This gear turns the movable roller of a pasta machine at 1:1. Distances run outward from the roller's end face.

- Mating gear: 10 teeth, module 2, 20°, tip radius 12.45 mm, in two rows half a pitch apart, at 2.65 to 5.65 mm and 7.05 to 10.05 mm.
- Centre distance: 20.32 to 22.38 mm, changed by the user. Drive must never lapse.
- It runs on a standing 9.94 mm steel shaft, greased.
- Fixed neighbours: a plate ending at 2.35 mm and a bush flange at 10.2 mm.
- The plate's hole is 17.2 mm, its centre 1.05 mm off the shaft's.
- Roller socket: hexagon 13.2 mm across flats, corners rounded to 14.7 mm diameter, 5.5 mm deep. Behind it lies a groove 15 mm in diameter and 1.5 mm long. A loose 1 mm disc with the same hole lies before it.
- Torque 5 N m, up to 90 rpm, 200 hours.
- 30,000 a year.

At 22.38 mm one row of teeth has a contact ratio of only 0.71, so this gear repeats its mate's two rows, half a pitch apart. Together they reach 1.41. Each row is 3.7 mm wide and takes in the mate's 3.0 mm. The root radius of 7.6 mm leaves 0.27 mm under the mate's tips when the centres are closest.

A hexagon hub, 13 mm across flats and 8.15 mm long, reaches to the bottom of the socket. Its wall over the 10 mm bore is 1.5 mm at the flats.

The hub's corners lie only 0.35 mm inside the tooth roots, so a press would need a punch that thin. Metal injection moulding makes hub and rows in one piece, with the mould parted between the staggered rows. It asks for 0.25° of draft on the hub, and a 0.3 mm radius eases the hub's root.

5 N m puts 500 N on a tooth, so the material is 42CrMo4, hardened. The bore is ground afterwards.

The model, in FreeCAD:

```python
"""Gear. Both rows of teeth and the hub that drives the adjustable roller, in one metal injection moulding.

z runs outward from the rows' inner face, which lies 2.65 mm outside the roller's end face.
"""

import FreeCAD as App
import Part
from FreeCAD import Vector
from math import acos, cos, degrees, hypot, pi, radians, sin, tan

ROLLER_L, END_PLAY = 140, 0.15
SHIELD_T = 1
SPAN = ROLLER_L + 2 * (SHIELD_T + END_PLAY)
PLATE_T = 1.2
SHAFT_D = 10
SOCKET_L = 5.5
MODULE, TEETH, PRESSURE_ANGLE, SHIFT = 2, 10, 20, 0.05
TIP_R = 12.45
ROOT_R = 7.6
ROOT_FILLET = 0.6
ROW_W = 3.7
HALF_PITCH = 180 / TEETH
HUB_D = 14.5
HUB_FLATS = 13
HUB_DRAFT, HUB_FILLET = 0.25, 0.3
X_ROLLER, X_PLATE = ROLLER_L / 2, SPAN / 2
X_OUTSIDE = X_PLATE + PLATE_T
X_GEAR = X_OUTSIDE + 2 * END_PLAY
HUB_L = X_GEAR - X_ROLLER + SOCKET_L
Z_AXIS = Vector(0, 0, 1)


def polar(radius, angle):
    return Vector(radius * cos(radians(angle)), radius * sin(radians(angle)), 0)


def hub():
    end_r = HUB_D / 2 - HUB_L * tan(radians(HUB_DRAFT))
    body = Part.makeCone(end_r, HUB_D / 2, HUB_L, Vector(0, 0, -HUB_L))
    flat = Part.makeBox(HUB_D, HUB_D, 2 * HUB_L, Vector(HUB_FLATS / 2, -HUB_D / 2, -1.5 * HUB_L))
    flat = flat.rotated(Vector(HUB_FLATS / 2, 0, 0), Vector(0, 1, 0), HUB_DRAFT)
    for k in range(6):
        body = body.cut(flat.rotated(Vector(), Z_AXIS, k * 60))
    return body.rotated(Vector(), Z_AXIS, 30)


def spline(points):
    curve = Part.BSplineCurve()
    curve.interpolate(points)
    return curve.toShape()


def gear_outline():
    alpha = radians(PRESSURE_ANGLE)
    base = MODULE * TEETH / 2 * cos(alpha)
    half = degrees((pi / 2 + 2 * SHIFT * tan(alpha)) / TEETH + tan(alpha) - alpha)
    rolls = [acos(base / TIP_R) * k / 5 for k in range(6)]
    flank = [(base / cos(a), half - degrees(tan(a) - a)) for a in rolls]
    outline = []
    for k in range(TEETH):
        at, after = k * 360 / TEETH, (k + 1) * 360 / TEETH
        rise = [polar(r, at - a) for r, a in flank]
        fall = [polar(r, at + a) for r, a in reversed(flank)]
        root = polar(ROOT_R, at + half)
        outline += [
            Part.makeLine(polar(ROOT_R, at - half), rise[0]),
            spline(rise),
            Part.Arc(rise[-1], polar(TIP_R, at), fall[0]).toShape(),
            spline(fall),
            Part.makeLine(fall[-1], root),
            Part.Arc(root, polar(ROOT_R, at + HALF_PITCH), polar(ROOT_R, after - half)).toShape(),
        ]
    return Part.Wire(outline)


def gear_rows():
    inner = Part.Face(gear_outline()).extrude(Vector(0, 0, ROW_W))
    corners = [
        e
        for e in inner.Edges
        if e.BoundBox.ZLength > ROW_W / 2 and hypot(e.CenterOfMass.x, e.CenterOfMass.y) < ROOT_R + 0.1
    ]
    inner = inner.makeFillet(ROOT_FILLET, corners)
    outer = inner.rotated(Vector(), Z_AXIS, HALF_PITCH).translated(Vector(0, 0, ROW_W))
    return inner, outer


inner, outer = gear_rows()
gear = inner.fuse([outer, hub()])
hub_edges = [e for e in gear.Edges if e.CenterOfMass.Length < ROOT_R - HUB_FILLET]
gear = gear.makeFillet(HUB_FILLET, hub_edges)
result = gear.cut(Part.makeCylinder(SHAFT_D / 2, HUB_L + 2 * ROW_W, Vector(0, 0, -HUB_L)))
Part.show(result)
```
